An underwater crawler has three cameras and three lamps, and one kind of holder should fit them all. That is six a machine, 360 a year.

Every eye is a 36 mm barrel with a 40 mm rim, 10 mm long, at its front. It weighs up to 0.5 kg and must be free to turn for aiming until it is fixed.

The holder is screwed to a plate with two M4 × 20 screws, 18 mm either side of the eye's axis and 18 mm above it. Some holders sit behind a 4.8 mm plate with a 41 mm hole: there the rim's front must end flush with the plate's front. Others sit on the outside of a plate, with the barrel passing back through it. The next eye can be 50 mm away, so stay within 25 mm of the axis on that side.

Knocks and sewage are normal.

A slit collar grips a round barrel at any angle, so aiming is just turning the eye before tightening. I have it printed in PA12 powder: it doesn't rust, doesn't mark the barrel, and needs no tool for 360 a year.

The bore is 36.1 mm, with a 2 mm slit through a neck below it. An M4 screw crosses the neck 28 mm under the axis and closes the slit.

The collar is 16 mm thick, which leaves 4 mm of an M4 × 20 screw for the plate. A recess of 40.6 mm takes the rim, with its shoulder 5.3 mm below the front face. The 10 mm rim then stands out 4.7 mm, which makes it flush with a 4.8 mm plate. The shoulder also stops the eye from being pushed back.

Both faces are flat and the screw holes run through, so it mounts by either one. The body reaches at most 23.5 mm toward a neighbour.

The part in CadQuery (millimetres):

```python
"""Eye clamp. A slit collar that holds a camera or a lamp; the rim bears on a shoulder."""

import cadquery as cq

CLEAR = {3: 3.4, 4: 4.5, 5: 5.5, 6: 6.6, 8: 9, 10: 11}
EYE_D = 36
EYE_RIM = 40
CLAMP_HOLES, CLAMP_HALF, CLAMP_NECK, CLAMP_SCREW, CLAMP_THICK, CLAMP_SEAT = [(-18, 18), (18, 18)], 23, (11, 35), 28, 16, 10.7


def rounded(width, height, radius):
    return cq.Sketch().rect(width, height).vertices().fillet(radius).reset()


profile = (
    cq.Sketch()
    .circle(CLAMP_HALF)
    .push([(0, CLAMP_HALF / 2 - 2)])
    .face(rounded(2 * CLAMP_HALF, CLAMP_HALF + 5, 4))
    .reset()
    .push([(0, -CLAMP_NECK[1] / 2)])
    .face(rounded(2 * CLAMP_NECK[0], CLAMP_NECK[1], 2))
    .reset()
    .clean()
    .circle(EYE_D / 2 + 0.05, mode="s")
    .push([(0, -CLAMP_NECK[1] / 2)])
    .rect(2, CLAMP_NECK[1], mode="s")
    .reset()
)

screw = (
    cq.Workplane("YZ", origin=(CLAMP_NECK[0], -CLAMP_SCREW, CLAMP_SEAT / 2))
    .circle(CLEAR[4] / 2)
    .extrude(-2 * CLAMP_NECK[0])
)

clamp = (
    cq.Workplane("XY")
    .placeSketch(profile)
    .extrude(CLAMP_THICK)
    .faces(">Z")
    .workplane(origin=(0, 0, CLAMP_THICK))
    .hole(EYE_RIM + 0.6, CLAMP_THICK - CLAMP_SEAT)
    .pushPoints(CLAMP_HOLES)
    .hole(CLEAR[4], CLAMP_THICK)
    .cut(screw)
)

result = clamp
```
